- Anchors the four hinges of a control surface inside the rear edge of a UAV's tail panel.
- Datum: x along the panel, y aft from its leading edge, z from its middle plane.
- Hinge line: y = 125. Hinge stems are 4.6 in diameter, reach 20 forward of it, and sit at x = 116, 276, 435 and 595.
- The skins' rear wall has its inner face at y = 123.3 on the middle plane and leans forward by 5° above and below it.
- Inside height between the skins: 8.5 at that wall, widening to 9.7 at y = 115.
- Printed end plugs leave x = 37 to 688 free.
- Ribs end against the front, at y = 115.
- The servo's rod, at x = 383, pulls with up to 116 N.
- 40 a year.

The thin rear wall can't hold a hinge, so a strip of wood just ahead of it has to. Spruce is light, takes glue well, and is sawn from strip at 40 a year without special tooling.

The section is 8 × 8 mm. Held on the middle plane, it leaves about 0.3 mm to each skin at the rear and 0.8 mm at the front. That is too much for a plain glue line, so it is bonded with thickened epoxy, which must fill both gaps over the full length. Its rear face is bevelled 5° both ways from the middle, to lie flat on the drafted wall. At 649 mm long it stops 1 mm short of each end plug.

The hinge holes are 4.7 mm and go right through, so the 20 mm stems pass into the space in front. The hinge nearest the rod takes about 116 × 107 / 160 = 78 N. On the glued surface, π × 4.7 × 8 = 118 mm², that is 0.7 MPa. Only 1.65 mm of wood is left above and below each hole, so the bonded skins are needed to stop it splitting.

The part in CadQuery (millimetres):

```python
"""Ruddervator spar. Origin in its middle, which lies at x = 362.5, y = 119.15, z = 0 in the panel; the axes run the same way."""

from math import radians, tan
import cadquery as cq

BOND = 0.15  # glue line
HINGE_GAP = 1.2
HINGE_D = 4.6
HINGE_STEM = 20
HINGE_INSETS = (30, 100)
WALL_DRAFT = 5
TAIL_FIXED = 125
TAIL_SKIN = 0.5
RUDDER_SPAR = (8, 8)
TAIL_ROOT, TAIL_TOP, TAIL_PLUG = 25, 700, 12
RUDDERVATOR_X = (16, 695)

RUDDERVATOR_LENGTH = RUDDERVATOR_X[1] - RUDDERVATOR_X[0]
RUDDERVATOR_HINGES = [HINGE_INSETS[1] + (RUDDERVATOR_LENGTH - 2 * HINGE_INSETS[1]) * k / 3 for k in range(4)]


def hinge_spar_section(sizes, seam):
    """Bevelled to the skins' drafted walls, which meet at a height."""
    y, z = (size / 2 for size in sizes)
    return [(-y, z), (-y, -z), *((round(y - abs(high - seam) * tan(radians(WALL_DRAFT)), 2), high) for high in (-z, seam, z))]


TAIL_HINGE_SPAR_Y = TAIL_FIXED - HINGE_GAP - TAIL_SKIN - BOND - RUDDER_SPAR[0] / 2
RUDDERVATOR_SPAR_LENGTH = TAIL_TOP - TAIL_ROOT - 2 * TAIL_PLUG - 2
RUDDERVATOR_SPAR_HOLES = [(RUDDERVATOR_X[0] + x - (TAIL_ROOT + TAIL_TOP) / 2, 0) for x in RUDDERVATOR_HINGES]
sizes = RUDDER_SPAR
length = RUDDERVATOR_SPAR_LENGTH
seam = 0
holes = RUDDERVATOR_SPAR_HOLES

spar = (
    cq.Workplane("YZ")
    .polyline(hinge_spar_section(sizes, seam))
    .close()
    .extrude(length / 2, both=True)
)

# Holes for the hinges' fixed stems, drilled forward from the hinge line.
drills = (
    cq.Workplane("XZ", origin=(0, TAIL_FIXED - TAIL_HINGE_SPAR_Y, 0))
    .pushPoints(holes)
    .circle((HINGE_D + 0.1) / 2)
    .extrude(HINGE_STEM)
)

result = spar.cut(drills)
```
